A belt's idler turns on an axle that must be moved to tighten the belt, then held. Your part carries the axle from behind an 8 mm web. Datum: the web's rear face at the axle's centre; x points the way the belt pulls, z through the web toward the belt.

The axle passes a slot in the web, 12.2 mm wide. Its 12 mm shoulder ends at z = 0; below that an 8 mm spigot stands out 4 mm, with an M4 thread in its end. From the front, two M4 screws come through slots at x −18, y ±7, and reach 9 mm beyond the web. They clamp your part against it after each adjustment, 3 mm outward to 7 mm inward.

The belt pulls with up to 200 N, 19.5 mm above the web's rear face. Four axes a machine, 1200 pieces a year.

The slide is a 34 by 22 by 10 mm block, milled from 6061 flat bar in two set-ups.

The spigot sits in an 8.1 mm hole, a slip fit with a lead-in. The hole is 4.5 mm deep for a 4 mm spigot, so the axle's shoulder seats on the face and keeps it upright. Below it 5.5 mm of floor remains, and an M4 screw from behind draws the axle down through that.

The belt tries to tip the axle over, which presses the slide's far end against the web. I therefore let the block run 9 mm past the clamp screws, to x = −27. The tipping then asks 200 × 19.5 / 9 = 433 N of the two M4 screws together, well within their preload. Their threads go right through the 10 mm, which uses the whole reach of the screws and leaves no blind hole to clear of chips.

The part in FreeCAD (millimetres):

```python
"""Tension slide."""

import FreeCAD as App
import Part
from FreeCAD import Vector

CLEARANCE = {3: 3.4, 4: 4.5, 5: 5.5, 6: 6.6, 8: 9}  # ISO 273 medium
LEAD_IN = 0.5
WEB = 8  # thickness of the web that the slide is clamped against
AXLE_SPIGOT = 8
AXLE_SPIGOT_L = 12
TENSION_SLIDE, TENSION_W, TENSION_H = (-27, 7), 22, 10
LUG_U = -18
LUG_SCREW = 7


def block(x0, x1, y0, y1, z0, z1):
    return Part.makeBox(x1 - x0, y1 - y0, z1 - z0, Vector(x0, y0, z0))


def drill(x, y, d, depth):
    return Part.makeCylinder(d / 2, depth, Vector(x, y, -depth))


def lead_in(z, d):
    return Part.makeCone(d / 2, d / 2 + LEAD_IN, LEAD_IN, Vector(0, 0, z - LEAD_IN))


def lug_screws(u):
    return [(u, side * LUG_SCREW) for side in (-1, 1)]


slide = block(*TENSION_SLIDE, -TENSION_W / 2, TENSION_W / 2, -TENSION_H, 0)
for x, y in lug_screws(LUG_U):
    slide = slide.cut(drill(x, y, 4, TENSION_H))
slide = slide.cut(drill(0, 0, CLEARANCE[4], TENSION_H))
slide = slide.cut(drill(0, 0, AXLE_SPIGOT + 0.1, AXLE_SPIGOT_L - WEB + 0.5))  # slip fit
slide = slide.cut(lead_in(0, AXLE_SPIGOT + 0.1))

result = slide
Part.show(result)
```
